- Closes the front of a robot's body and comes off forward, with its side sheets, for service.
- Datum: swing axis at x = 0, y = 0; top of the base plate at z = 0.
- At z = 0 the body's outline has its front edge at x = 327 and its corners cut 55 mm at 45°.
- At z = 785, under the deck's rim, the front edge is at x = 233 and the corners are cut 110 mm at 45°.
- Side sheets, 1.5 mm thick, have their outer faces at y = ±265 and meet this part edge to edge.
- Inside stand two 30 mm square posts with 6 mm corner radii, centred at x = 175, y = ±178.
- Takes knocks from pallets, and oil. 300 a year.

The outline shrinks upward, and its corner cuts grow from 55 to 110 mm. Because both cuts are at 45°, each corner is still a flat facet. The whole front can therefore be one laser-cut sheet with two straight bends of about 45°, with no forming tool.

It is DC01, 1.5 mm thick, the same as the sides, so the corner seams can be welded and ground round. The bends have a 1.5 mm inside radius. They also stiffen the large face against knocks.

The sheet runs from z = 0.5 to 784. That leaves 0.5 mm over the base plate and 1 mm under the rim, so it slides forward without catching. The tightest place is at the top, where each facet passes the post's rounded corner with 4.6 mm to spare.

CAD program (CadQuery, mm):

```python
"""Shroud front."""

import math
import cadquery as cq

FOOT_H = 105
BASE_T = 20
BASE_Z = FOOT_H + BASE_T
HALF_W = 265
FRONT_LOW_X = 327
FRONT_HIGH_X = 233
FRONT_LOW_CUT = 55
FRONT_HIGH_CUT = 110
RIM_Z = 910
SKIN_T = 1.5
SKIN_GAP = 0.5
SHROUD_GAP = 1

SHROUD_TOP = RIM_Z - BASE_Z - SHROUD_GAP
FRONT_LEAN = (FRONT_LOW_X - FRONT_HIGH_X) / (RIM_Z - BASE_Z)
FACET_LEAN = FRONT_LEAN + (FRONT_HIGH_CUT - FRONT_LOW_CUT) / (RIM_Z - BASE_Z)
FACETS = {side: cq.Plane((FRONT_LOW_X - FRONT_LOW_CUT, side * HALF_W, 0), normal=(1, side, FACET_LEAN)) for side in (-1, 1)}
CORNER_X = FRONT_LOW_X - FRONT_LOW_CUT + SKIN_T - SKIN_T * math.hypot(1, 1, FACET_LEAN)  # where the insides of side and facet meet, at the base


def beyond(plane, offset=0):
    """A block that covers all that lies in front of the plane."""
    return cq.Workplane(plane).workplane(offset=offset).rect(3000, 3000).extrude(1000)


def shroud_body(inward):
    """All that lies behind the shroud's front, less inward: a face that leans back, and two facets that widen upward."""
    body = (
        cq.Workplane("XY", origin=(0, 0, SKIN_GAP))
        .box(FRONT_LOW_X + 10, 2 * HALF_W, SHROUD_TOP - SKIN_GAP, centered=(False, True, False))
    )
    for face in (cq.Plane((FRONT_LOW_X, 0, 0), normal=(1, 0, FRONT_LEAN)), *FACETS.values()):
        body = body.cut(beyond(face, -inward))
    return (
        body.edges()
        .filter(lambda edge: abs(edge.Center().y) < HALF_W - 1 and edge.BoundingBox().zlen > SHROUD_TOP / 2)
        .fillet(2 * SKIN_T - inward)
    )


outside, inside = shroud_body(0), shroud_body(SKIN_T)
front = outside.cut(inside)
for side, facet in FACETS.items():
    outward = facet.zDir.cross(cq.Vector(-FACET_LEAN, 0, 1)) * -side
    front = front.cut(beyond(cq.Plane((CORNER_X, side * (HALF_W - SKIN_T), 0), normal=outward)))

result = front
```
